We need 60 a year of the hub through which a motor tilts a drone's camera cage. Its output face is the datum. A clamp bolts on there with a face of 28 x 15 mm, a centring spigot of 11.96 mm that is 1.5 mm long, and M2.5 screws 11.3 mm either side of the axis that reach 4 mm in. Behind the datum, the motor's magnet ring (46 mm bore, 49 mm outside) starts at 4.5 mm. Bearings of 12 mm bore stand at 7 to 12 and 18 to 23 mm with a loose spacer between their inner rings, and rings and spacer must be clamped within another 4.5 mm. The housing starts 5.5 mm back. A 1.8 mm video lead, threaded with its small plug on, runs along the axis. A hard landing puts 27 N on the clamp, 10.5 mm ahead of the datum, and the motor gives up to 0.3 N m. Showers reach it.

The load is light: 27 N at 20 mm from the front bearing's middle is 0.54 N m, or 4 MPa in a 12 mm journal bored to 8 mm. The size comes from the bearings and from the plug that must pass the bore.

I turn it from 6061 bar, and cut the journal and the magnet ring's seat in one chucking so that the ring runs true round the stator. The ring is glued on a 45.96 mm step. An M12 x 1 thread at the journal's end takes the nut that clamps the inner rings against a 14.6 mm shoulder.

The clamp sits on a raised face of 30.6 mm, wide enough for its 28 mm. The rest of the disc lies 1.5 mm lower, so only this face has to be flat. A 12 mm recess, 1.7 mm deep, centres the spigot without letting it bottom. The two M2.5 threads go through 6 mm of metal, so the screws' ends stay inside and can't touch the motor.

CAD program (FreeCAD, mm):

```python
"""Tilt hub."""

import FreeCAD as App
import Part
from FreeCAD import Vector

LEAD_IN = 0.3
GLUE = 0.04
GIMBAL_BEARING = (12, 21, 5, 14.9)
GIMBAL_BORE = 8
CARRIER_T = 5
GIMBAL_RING = (46, 49)
HUB_DEPTH, STACK = 4.5, 7
FLANGE_DEPTH = HUB_DEPTH + STACK + 6.5
NUT_L = 4.5
CLAMP_SCREW_R = 11.3
CLAMP_PILOT, CLAMP_PILOT_L = 12, 1.5


def bore(shape, places, d, depth):
    holes = [Part.makeCylinder(d / 2, depth, place, Vector(0, 0, -1)) for place in places]
    return shape.cut(holes)


def turned(profile):
    """Revolves a half section of (diameter, z) about z."""
    corners = [Vector(d / 2, 0, z) for d, z in profile]
    face = Part.Face(Part.makePolygon(corners + corners[:1]))
    return face.revolve(Vector(0, 0, 0), Vector(0, 0, 1), 360)


SHOULDER, BEARING_GAP = GIMBAL_BEARING[3] - 0.3, 2.5
JOURNAL = GIMBAL_BEARING[0]
HUB_END = -FLANGE_DEPTH - CARRIER_T - NUT_L


def pilot_seat(bore_d):
    """The recess in a hub's face that centres a tube clamp."""
    depth = CLAMP_PILOT_L + 0.2
    return [(bore_d, -depth), (CLAMP_PILOT, -depth), (CLAMP_PILOT, -LEAD_IN), (CLAMP_PILOT + 2 * LEAD_IN, 0)]


def hub_profile():
    disc, end = -HUB_DEPTH, HUB_END
    face = [*pilot_seat(GIMBAL_BORE), (2 * CLAMP_SCREW_R + 8, 0), (2 * CLAMP_SCREW_R + 8, -1.5),
            (GIMBAL_RING[1] - 1, -1.5), (GIMBAL_RING[1], -2)]
    return face + [(GIMBAL_RING[1], disc), (GIMBAL_RING[0] - GLUE, disc), (GIMBAL_RING[0] - GLUE, disc - 1.5),
                   (SHOULDER, disc - 1.5), (SHOULDER, disc - BEARING_GAP), (JOURNAL, disc - BEARING_GAP),
                   (JOURNAL, end + 0.6), (JOURNAL - 1.2, end), (GIMBAL_BORE, end)]


CLAMP_HOLES = [Vector(s * CLAMP_SCREW_R, 0, 0) for s in (-1, 1)]


def make_tilt_hub():
    hub = turned(hub_profile())
    hub = bore(hub, CLAMP_HOLES, 2.5, HUB_DEPTH + 1.5)
    return hub.removeSplitter()


result = make_tilt_hub()
Part.show(result)
```
